The stove's damper lever gets hot, so the user lifts it off after use. Give it a place to hang on the rear shield. One per stove, 2,000 a year.

The shield is upright 1.2 mm sheet with two 3.3 mm pilot holes, 24 mm apart on a level line, for 4.2 mm tapping screws. Take its outer face as datum.

The lever weighs 0.6 kg. At its upper end is a flat tab with a 6 mm pin, which sticks out 12 mm from the tab toward the shield. From 10 mm below the pin's axis the lever becomes a block 26 mm wide, which stands 18 mm out from the tab's face on the pin's side and reaches 135 mm below the pin. The block must hang clear of the shield's paint, and the user should find the place with one gloved hand.

The lever's own pin can do the hanging, so all it needs is a hole held away from the shield. A Z-shaped bracket gives that: 2 mm DC01, 44 mm wide, laser cut with two bends, and painted.

The block sets the stand-off. The front leg's outer face is 23 mm from the shield, so a block 18 mm deep hangs 5 mm clear of the paint. The leg ends 8 mm below the hole's centre, and the block begins at 10 mm, so the tab can lie flat against the leg.

The hole is 7 mm for the 6 mm pin, loose enough for a glove. Two 4.8 mm holes match the shield's pilot holes.

The load is small: 6 N at 22 mm gives 130 N mm, or about 5 MPa in the bend.

The part in OpenSCAD (millimetres):

```openscad
// Handle holder.

$fn = 96;

BRACKET = 2;
CLEAR = 4.8;
LEVER_PIN = 6;
HOLDER_SCREWS = [-12, 12];

eps = 0.01;

function arc(center, r, from, to, steps = $fn / 4) = [
    for (i = [0 : steps])
        let (a = from + (to - from) * i / steps)
            center + r * [cos(a), sin(a)]
];

// Folded sheet, with inside radii of one thickness
module sheet() {
    upper_bend = [2 * BRACKET, -11];
    lower_bend = [19, -17];

    rotate([90, 0, 90])
        linear_extrude(height = 44, center = true)
            polygon(concat(
                [[0, 10]],
                arc(upper_bend, 2 * BRACKET, 180, 270),
                arc(lower_bend, BRACKET, 90, 0),
                [[21, -42], [23, -42]],
                arc(lower_bend, 2 * BRACKET, 0, 90),
                arc(upper_bend, BRACKET, 270, 180),
                [[BRACKET, 10]]
            ));
}

// Hole along +y, starting at the back face
module hole(x, z, d, depth) {
    translate([x, -eps, z])
        rotate([-90, 0, 0])
            cylinder(d = d, h = depth + 2 * eps);
}

difference() {
    sheet();

    hole(0, -34, LEVER_PIN + 1, 23);

    for (x = HOLDER_SCREWS)
        hole(x, 0, CLEAR, 2 * BRACKET);
}
```
